- Endless track of a climbing robot; runs on stone, mud and stair edges at 4 km/h, and idles at up to 6.8 in the air. 80 a year.
- Datum: sprocket axis, track's middle plane; x toward the tip, y up.
- Sprocket: radius 98.6, 20 gaps, each about 23 wide at the mouth and 21.6 deep, in two tooth rows 26 wide overall. A groove 10 wide and 23.6 deep parts them.
- Idlers: radius 68 at (100, −132) and (445, −86), each a pair of discs with 30 between them.
- A slide strip, 16 wide, backs the lower run, 19 inside the idlers' rims.
- Sideways room from the middle plane: 34.8 to screw heads on the robot's body, 54 to the tyre.
- Pull: 600 N at most. The tensioner has 15 mm left to take up stretch.
- A bought endless aramid ply, 56 × 1 and 1,484 long, takes the pull.

The ply carries 600 N with ease; the rubber has to grip, drive and stay on. Natural rubber resists tearing on stone. It is pressed round the ply in a mould that parts on the belt's middle plane, and pins of 1.5 mm hold the ply by its edges at every second cleat.

The loop of 1,484 divides into 47 steps of 31.6 mm, the sprocket's pitch. Each step has a lug inside, 26 wide and 18 high. It passes between the discs with 2 mm each side and stays 1 mm off the strip until a stair edge pushes it up. It tapers from 24 mm at the ply to 4 at its tip, so that it rolls into the gap clear of the teeth and is driven at its foot.

A horn on each lug, at most 9 mm wide, runs in the groove and keeps the belt from walking off. Outside, cleats 12 high bite into the ground. The band is 62 by 4, which covers the ply's edges by 3 mm.

CAD program (CadQuery, mm):

```python
"""Belt. Endless, moulded round its cord; cleats outside, and inside the drive lugs, each with its guide horn."""

import math
import cadquery as cq

TIP, LOW = (445, -86), (100, -132)  # idlers, from the sprocket's axis


def both(size, about=0):
    return (about - size, about + size)


MOTOR_ANGLE = 170
IDLER_R = 68
BELT_W = 62
BELT_T = 4
CLEATS = 47
SPROCKET_R = 98.6
CLEAT = ((24, BELT_W - 2), (12, 48), 12)  # foot, top, height
CLEAT_NOTCH = (4, 1)  # width, depth
LUG = (24, 4, 18, 26)  # foot, tip, height, width; it is driven at its foot, and its tip rolls in clear of the sprocket's teeth
GUIDE = ((29, 9), (22, 6), 12)  # foot, tip and height of the horn on each lug, which runs in the sprocket's groove
CORD = (56, 1)  # aramid, 600 N a mm of width: the peak pull of 600 N stretches it by 0.06 %
CORD_PIN_D = 1.5  # the mould's pins hold the cord by its edges at every second cleat


def wrap(wheels):
    """The tangents round circles (centre, radius) that are given anticlockwise: the angle at which each is left."""
    return [math.atan2(q[1] - p[1], q[0] - p[0]) - math.acos((r - s) / math.dist(p, q)) for (p, r), (q, s) in zip(wheels, wheels[1:] + wheels[:1])]


def on(wheel, t):
    """The point of a circle (centre, radius) at the angle t."""
    (x, y), r = wheel
    return (x + r * math.cos(t), y + r * math.sin(t))


def band_outline(wheels):
    """The outline of a band round such circles."""
    leave = wrap(wheels)
    outline = cq.Workplane("XY").moveTo(*on(wheels[0], leave[-1]))
    for k, t in enumerate(leave):
        middle = leave[k - 1] + (t - leave[k - 1]) % math.tau / 2
        outline = outline.threePointArc(on(wheels[k], middle), on(wheels[k], t))
        outline = outline.lineTo(*on(wheels[(k + 1) % len(wheels)], t))
    return outline.close()


def belt_wheels(out=0):
    return [((0, 0), SPROCKET_R + out), (LOW, IDLER_R + out), (TIP, IDLER_R + out)]


def cleat_planes():
    """Even steps along the cord, from the sprocket's gap that is drawn at 170 degrees; z points away from the wheels."""
    wheels = belt_wheels(BELT_T / 2)
    leave = wrap(wheels)
    stretches = []  # wheel, angle at the start, length, whether it bends round the wheel
    for k, t in enumerate(leave):
        wheel, following = wheels[k], wheels[(k + 1) % len(wheels)]
        stretches.append((wheel, leave[k - 1], wheel[1] * ((t - leave[k - 1]) % math.tau), True))
        stretches.append((wheel, t, math.dist(on(wheel, t), on(following, t)), False))
    length = sum(stretch[2] for stretch in stretches)
    start = wheels[0][1] * ((math.radians(MOTOR_ANGLE) - leave[-1]) % math.tau)
    planes = []
    for k in range(CLEATS):
        s = (start + k * length / CLEATS) % length
        for wheel, angle, size, bend in stretches:
            if s <= size:
                break
            s -= size
        if bend:
            angle, s = angle + s / wheel[1], 0
        x, y = on(wheel, angle)
        along = (-math.sin(angle), math.cos(angle), 0)
        out = (math.cos(angle), math.sin(angle), 0)
        planes.append(cq.Plane((x + s * along[0], y + s * along[1], 0), along, out))
    return planes


def band(width, inner, outer):
    """A flat loop round the wheels, between two distances from them."""
    outside, inside = band_outline(belt_wheels(outer)), band_outline(belt_wheels(inner))
    return outside.extrude(width / 2, both=True).cut(inside.extrude(width / 2, both=True))


def make_belt_cord():
    return band(CORD[0], *both(CORD[1] / 2, BELT_T / 2))


top = BELT_T / 2 + CLEAT[2]
foot_outline = cq.Sketch().rect(*CLEAT[0]).vertices().fillet(2.5)
top_outline = cq.Sketch().rect(*CLEAT[1]).vertices().fillet(2.5)
notch = (
    cq.Workplane("YZ")
    .polyline([(-CLEAT_NOTCH[0] / 2, top), (0, top - CLEAT_NOTCH[1]), (CLEAT_NOTCH[0] / 2, top)])
    .close()
    .extrude(CLEAT[0][0], both=True)
)
guide = (
    cq.Workplane("XY", origin=(0, 0, -BELT_T / 2 - GUIDE[2]))
    .rect(*GUIDE[1])
    .workplane(offset=BELT_T / 2 + GUIDE[2])
    .rect(*GUIDE[0])
    .loft()
)
lug = (
    cq.Workplane("XZ")
    .polyline([(-LUG[1] / 2, -BELT_T / 2 - LUG[2]), (LUG[1] / 2, -BELT_T / 2 - LUG[2]), (LUG[0] / 2, 0), (-LUG[0] / 2, 0)])
    .close()
    .extrude(LUG[3] / 2, both=True)
)
cleat = (
    cq.Workplane("XY")
    .placeSketch(foot_outline, top_outline.moved(cq.Location(cq.Vector(0, 0, top))))
    .loft()
    .cut(notch)
    .union(guide)
    .union(lug)
)

loop, cord, planes = band(BELT_W, 0, BELT_T), make_belt_cord(), cleat_planes()
pins = (
    cq.Workplane("XY", origin=(0, 0, CORD[0] / 2))
    .pushPoints([(plane.origin.x, plane.origin.y) for plane in planes[::2]])
    .circle(CORD_PIN_D / 2)
    .extrude((BELT_W - CORD[0]) / 2)
)
belt = loop.val().fuse(*[cleat.val().moved(plane.location) for plane in planes])

result = cq.Workplane(obj=belt).cut(cord).cut(pins).cut(pins.mirror("XY"))
```
